- Insulates the copper coils from the steel core in one slot of a small wind generator.
- The slot is 34 mm long. Measured from the core's axis it runs from radius 45.8 to 58, widening from 4.2 to 5.8 mm, with a round bottom of 2.9 mm radius.
- A wedge 0.5 mm thick closes the slot at its inner end, behind the tooth tips.
- The coils leave the slot straight for 2.5 mm at each end before they bend.
- 48 enamelled wires of 0.85 mm must fit inside, so room is scarce.
- At most 30 V in service; the insulation is tested to earth at 500 V. Varnish is applied afterwards.
- Each generator has 36 slots: 720,000 pieces a year.

Wire enamel alone could be scraped through on the core's stamped edges, so a separate barrier is needed. Polyester film is tough and cheap, and at 0.2 mm it takes only 0.4 of the slot's 4.3 mm width at the narrow end. A moulded liner would need thicker walls and cost copper.

The piece is one strip, cut with a steel-rule die and bent hot to the slot's shape. It follows both flanks and the round bottom without a seam. Its legs stop at radius 46.3, so that the wedge can slide in and close the opening.

The sharpest place is the core's end face, where the coils are pulled over the edge. The liner is therefore 38 mm long and stands out 2 mm at each end. That is still within the 2.5 mm where the coils run straight, so the bends do not crush it.

The part in build123d (millimetres):

```python
"""Slot liner. A strip of film, formed to the slot's bottom; its legs end behind the wedge."""

import math
from build123d import *

STACK = 34
SLOTS = 36
SLOT_FROM = 45.8
SLOT_TO = 58
TOOTH_W = 3.8
LINER_T = 0.2
LINER_CUFF = 2
WEDGE_T = 0.5


def slot_bottom(inset=0):
    """Centre and radius of a slot's round bottom."""
    centre = (SLOT_TO + TOOTH_W / 2) / (1 + math.sin(math.radians(180 / SLOTS)))
    return centre, SLOT_TO - centre - inset


def slot(inset, start):
    """A stator slot along X between parallel teeth, drawn in by inset."""
    half, (centre, radius) = math.radians(180 / SLOTS), slot_bottom(inset)
    near = start * math.tan(half) - (TOOTH_W / 2 + inset) / math.cos(half)
    x, y = centre - radius * math.sin(half), radius * math.cos(half)
    with BuildSketch() as sketch:
        with BuildLine():
            Polyline((x, y), (start, near), (start, -near), (x, -y))
            ThreePointArc((x, -y), (centre + radius, 0), (x, y))
        make_face()
    return sketch.sketch


outer, inner = slot(0, SLOT_FROM + WEDGE_T), slot(LINER_T, SLOT_FROM)
with BuildPart() as part:
    with BuildSketch(Plane.XY.offset(-LINER_CUFF)):
        add(outer)
        add(inner, mode=Mode.SUBTRACT)
    extrude(amount=STACK + 2 * LINER_CUFF)

result = part.part
```
